Turning a knob on a robotic mower raises or lowers its cutting head; this screw does the lifting. Heights are in mm above the top of its lower guide.

- Lower guide: a bore of 8.3, 8 deep.
- Head: it cannot turn and takes 20 N to raise. Its bore, 20.8 across, surrounds the screw. A 4 mm steel pin in it ends 7.4 from the screw's axis and travels from 7 to 87.
- Console: it takes upward thrust at 93.2 and ends at 109. Its bore grows from 10.2 at the bottom to 10.5 at the top, with a lead-in for a seal. The screw must hang from it.
- Knob: pressed on between 113 and 120, bore 7.89. It clicks eight times a turn, and each click must move the head 1 mm.
- A hand may apply 1.5 N m against the end stops.
- Rain reaches the console's top; below it is dry. 4,000 a year.

Eight clicks of 1 mm set the lead at 8 mm. I turn the screw from 6061-T6 bar in two clampings: aluminium is light and does not rust, and 4,000 a year need no mould.

The thread is one square groove, 4.5 mm wide and 3 mm deep, in a 20 mm body 92 mm long. The 4 mm pin runs in it with 0.5 mm of play. Both ends are chamfered by 3.3 mm, deeper than the groove, so that it leaves no feather edge.

Below, an 8 mm pivot runs in the guide. Above, a 10 mm shaft passes the console. It has a groove for a 7.5 × 1.5 O-ring, which the bore squeezes by about 18 %, and one for a clip that hangs the screw on the console's top. An 8 mm knurl takes the knob.

The thinnest section is the O-ring groove, 7.9 mm across. The torque of 1.5 N m alone shears it at 16 × 1,500 / (π × 7.9³) = 15 MPa.

The model, in build123d:

```python
"""Height screw. About the foot of its thread, which lies 1 mm above the top of the lower guide: right-handed, one square groove in which the head's pin runs."""

import math
from build123d import *

THIN = 2.5  # small mouldings
CONSOLE_TOP = 262
KNOB_HIGH = 13.5
CUT_RANGE = (20, 100)
CUT_DRAWN = 60
CUP_HIGH = 128
CUP_LUG = 12
BLADE_DROP = 18
CUP_Z = CUT_DRAWN + BLADE_DROP
SCREW_D, SCREW_LEAD, SCREW_GROOVE, SCREW_ROOT, SCREW_FOOT = 20, 8, 4.5, 14, (8, 5)
SCREW_CHAMFER = 3.3  # at both ends, to below the root, so that the thread has no feather edge
SCREW_Z = (CUT_RANGE[0] + BLADE_DROP + CUP_HIGH - CUP_LUG, CUT_RANGE[1] + BLADE_DROP + CUP_HIGH)
SHAFT_D = 10
KNURL_D = 8
KNURL_LONG = 8.3
SHAFT_SEAL = dict(at=8, wide=2, root=7.9, mouth=11.3, lead=20)  # ISO 3601-2: the ring enters the console through a lead-in of 20 degrees
SHAFT_CLIP = dict(root=8, thick=1, groove=1.1)
PIN_Z = CUP_HIGH - CUP_LUG / 2


def polygon(outline, place):
    """The face inside an outline of (u, v), or (u, v, radius) at a round corner; place says where u and v lie."""
    face = Face(Wire.make_polygon([place(*point[:2]) for point in outline]))
    for u, v, radius in (point for point in outline if len(point) == 3):
        face = face.fillet_2d(radius, face.vertices().sort_by_distance(place(u, v))[:1])
    return face


def turned(outline):
    """The solid of revolution about z of an outline of (radius, z)."""
    return Solid.revolve(polygon(outline, lambda r, z: (r, 0, z)), 360, Axis.Z)


def cut(*tools):
    add(list(tools), mode=Mode.SUBTRACT)


def groove_start():
    """The height at which the groove passes +y; a quarter turn lower it meets the pin."""
    return (CUP_Z + PIN_Z - SCREW_Z[0] + SCREW_LEAD / 4) % SCREW_LEAD


long, r = SCREW_Z[1] - SCREW_Z[0], SCREW_D / 2
top = CONSOLE_TOP + KNOB_HIGH - THIN - SCREW_Z[0]
seal, root, shaft, knurl, pivot, foot = long + SHAFT_SEAL["at"], SHAFT_SEAL["root"] / 2, SHAFT_D / 2, KNURL_D / 2, SCREW_FOOT[0] / 2, -SCREW_FOOT[1]
clip, neck = CONSOLE_TOP + SHAFT_CLIP["thick"] - SCREW_Z[0], SHAFT_CLIP["root"] / 2
with BuildPart() as screw:
    add(turned([(0, foot), (pivot - 0.5, foot), (pivot, foot + 0.5), (pivot, 0), (r - SCREW_CHAMFER, 0), (r, SCREW_CHAMFER), (r, long - SCREW_CHAMFER), (r - SCREW_CHAMFER, long), (shaft, long),
                (shaft, seal), (root, seal), (root, seal + SHAFT_SEAL["wide"]), (shaft, seal + SHAFT_SEAL["wide"]),
                (shaft, clip - SHAFT_CLIP["groove"]), (neck, clip - SHAFT_CLIP["groove"]), (neck, clip), (shaft, clip), (shaft, top - KNURL_LONG - 0.5), (shaft - 0.5, top - KNURL_LONG), (knurl, top - KNURL_LONG), (knurl, top - 0.5), (knurl - 0.5, top), (0, top)]))
    section = Face(Wire.make_polygon([(SCREW_ROOT / 2, 0, -SCREW_GROOVE / 2), (r + 0.5, 0, -SCREW_GROOVE / 2), (r + 0.5, 0, SCREW_GROOVE / 2), (SCREW_ROOT / 2, 0, SCREW_GROOVE / 2)]))
    turn = Solid.sweep(section, Edge.make_helix(SCREW_LEAD, SCREW_LEAD, r), is_frenet=True)
    for k in range(-1, math.ceil(long / SCREW_LEAD)):
        cut(Pos(0, 0, groove_start() + k * SCREW_LEAD) * Rot(0, 0, 90) * turn)

result = screw.part
```
